A grille above a forklift's fork plate stops a 1,000 kg load from toppling back, and a side piece at each end of the plate carries it, so 80 are needed a year. From the plate's front face and top edge, the plate's end has M12 threads 12.5 mm behind the face, 66 and 211 mm down. Two level rails, 40 x 8 mm, end at the side piece, flat from 10 mm ahead of the face to 30 mm behind it, with undersides 194 and 412 mm above the edge. Forks tilted 5° back can lean 430 N on each side piece at the top rail. The forks' faces stand 35 mm ahead and must meet the load first; a pallet switch, 54 x 42 mm, is held by two M4 screws 24 mm apart, 7 mm behind the face and 274 mm down.

The piece works as an upright cantilever in its own plane, where flat plate is stiff, so 8 mm S235 cut to outline is enough. Above the plate it needs only the rails' 40 mm depth. Just under the lower rail, 430 N at 240 mm gives 41 MPa.

Lower down, where the moment grows and the bolts pass, it widens to 68 mm. The change is tapered and rounded by 100 mm radii. The front edge stays 20 mm or more behind the forks' faces, so the load touches the forks first.

The foot runs 351 mm down, past the switch, which overhangs its front edge by 5 mm. Bolt holes are 13.5 mm for M12, which absorbs small errors in the welded grille's height. Both sides have the switch's threads, so one blank fits left and right, and the grille unbolts as a unit.

The part in FreeCAD (millimetres):

```python
"""Backrest side. The origin is the forks' tilt pivot, 65 mm behind the fork plate's front face and 34 mm above its top edge; x points to the rear and z up."""

import math
import FreeCAD as App
import Part
from FreeCAD import Vector

CLEAR = {3: 3.4, 4: 4.5, 5: 5.5, 6: 6.6, 8: 9, 10: 11, 12: 13.5, 16: 17.5}
PLATE_BACK = -40
PLATE_T = 25
BACKREST_T, BACKREST_X, BACKREST_RAILS, BACKREST_BOLTS = 8, (-75, -35), (160, 378), (-100, -245)
HEEL_SWITCH_AT, HEEL_SWITCH_SCREWS = (-58, -308), (-12, 12)


def shifted(origin, places):
    return [(origin[0] + u, origin[1] + v) for u, v in places]


def figure(*corners):
    """A face through corners (x, z), or (x, z, radius) where they are rounded."""
    points, runs = [Vector(c[0], -BACKREST_T / 2, c[1]) for c in corners], []
    for k, corner in enumerate(corners):
        here = points[k]
        if len(corner) < 3:
            runs.append([here])
            continue
        back, on = (points[k - 1] - here).normalize(), (points[(k + 1) % len(points)] - here).normalize()
        half = back.getAngle(on) / 2
        leg, crown = corner[2] / math.tan(half), corner[2] * (1 / math.sin(half) - 1)
        runs.append([here + back * leg, here + (back + on).normalize() * crown, here + on * leg])
    edges = []
    for run, following in zip(runs, runs[1:] + runs[:1]):
        if len(run) == 3:
            edges.append(Part.Arc(*run).toShape())
        if (following[0] - run[-1]).Length > 1e-6:
            edges.append(Part.LineSegment(run[-1], following[0]).toShape())
    return Part.Face(Part.Wire(edges))


def holes(diameter, *places):
    return [Part.makeCylinder(diameter / 2, BACKREST_T + 2, Vector(x, -BACKREST_T / 2 - 1, z), Vector(0, 1, 0))
            for x, z in places]


front, rear = BACKREST_X
top = BACKREST_RAILS[1] + BACKREST_T
part = figure((front - 5, -385, 8), (-12, -385, 8), (-12, 30, 100), (rear, BACKREST_RAILS[0] - 20, 100), (rear, top), (front, top), (front - 5, 0)).extrude(Vector(0, BACKREST_T, 0))
part = part.cut(holes(CLEAR[12], *[(PLATE_BACK - PLATE_T / 2, z) for z in BACKREST_BOLTS]))
part = part.cut(holes(4, *shifted(HEEL_SWITCH_AT, [(u, 0) for u in HEEL_SWITCH_SCREWS])))

result = part
Part.show(result)
```
